A 4 kg battery stands in a hatch in the robot's bottom plate. Your part spans it from above, keeps it from jumping on sills, and carries the navigation computer (0.6 kg).

Datum: the plate's top face, at the pack's middle; x across, y along. The pack is 130 wide, 164 long, and its top is at 97. Its sockets, 9 wide, stand at x ±56.5, y 60, and their plugs must come straight up. A foam pad, 6 thick and squeezed to 4, lies on the pack.

The plate has 4.5 holes at y ±95: those at x ±41 are for this part, and those at x ±20 take the M4 screws that hold the battery's tray from below. The computer is 34 high, on M3 screws 80 × 132 apart. The deck above is at 149. 3,000 a year.

This is a bridge with a flat top and two feet, so one strip of 2 mm DC01 with four bends does it. It is laser-cut and zinc-plated, and at 3,000 a year it needs no press tool.

The strip is 100 wide. It ends 2 mm short of the sockets, so both plugs stay free. The legs stand 0.5 mm off each end of the pack and hold it lengthwise. The underside is at 101, which leaves the 4 mm for the squeezed pad. With the computer on top the stack reaches 137, 12 below the deck.

All screws come from below or above into places no spanner reaches once the robot is built. So the feet carry eight M4 clinch nuts and the top four M3. The tray's screws end in these feet too, and the battery's weight hangs on the bridge and the plate together.

CAD program (FreeCAD, mm):

```python
"""Battery lid."""

import FreeCAD as App
import Part
from FreeCAD import Vector

SEAM = 0.5
SHEET = 2
PLATE = 3
CLINCH = {3: 4.2, 4: 5.4, 5: 6.4}  # holes for self-clinching nuts and standoffs
BOTTOM_Z = 45
CHASSIS_Z = BOTTOM_Z + PLATE
BATTERY = (130, 164, 100)
BATTERY_FOOT = 103
LID_SCREW = (41, 95)
HATCH_SCREW = (20, 95)
PAD_GAP = 4
LID_Z = BOTTOM_Z + BATTERY[2] + PAD_GAP + SHEET
COMPUTER = (100, 120, 34)
COMPUTER_HOLES = (80, 132)
SIDES = (-1, 1)


def four(x, y):
    return [(a * x, b * y) for a in SIDES for b in SIDES]


def grid(x, y):
    return four(x / 2, y / 2)


def bent(thickness, width, *middle):
    """Bent sheet along its middle line in YZ, centred on x = 0; the inside radius is one thickness."""
    points = [Vector(0, *p) for p in middle]
    normals = [(b - a).normalize().cross(Vector(1, 0, 0)) for a, b in zip(points, points[1:])]
    corners = list(zip(normals[:1] + normals, normals + normals[-1:]))
    flank = {s: [p + (m + n) * (s * thickness / 2 / (1 + m.dot(n))) for p, (m, n) in zip(points, corners)] for s in SIDES}
    outline = flank[1] + flank[-1][::-1]
    section = Part.Face(Part.makePolygon(outline + outline[:1]))
    section.translate(Vector(-width / 2, 0, 0))
    sheet = section.extrude(Vector(width, 0, 0))
    for s in SIDES:
        for corner, (m, n) in zip(flank[s][1:-1], corners[1:-1]):
            edges = [e for e in sheet.Edges if (e.CenterOfMass - corner).Length < 0.001]
            sheet = sheet.makeFillet(thickness * (2 if s * m.cross(n).x > 0 else 1), edges)
    return sheet


def holes(diameter, places):
    return [Part.makeCylinder(diameter / 2, LID_Z, Vector(x, y, -1)) for x, y in places]


y, top = BATTERY[1] / 2 + SEAM + SHEET / 2, LID_Z - CHASSIS_Z - SHEET / 2
half = [(y, top), (y, SHEET / 2), (BATTERY_FOOT, SHEET / 2)]
lid = bent(SHEET, COMPUTER[0], *[(-u, z) for u, z in half[::-1]], *half)
lid = lid.cut(
    holes(CLINCH[4], four(*LID_SCREW) + four(*HATCH_SCREW))
    + holes(CLINCH[3], grid(*COMPUTER_HOLES))
)

result = lid
Part.show(result)
```
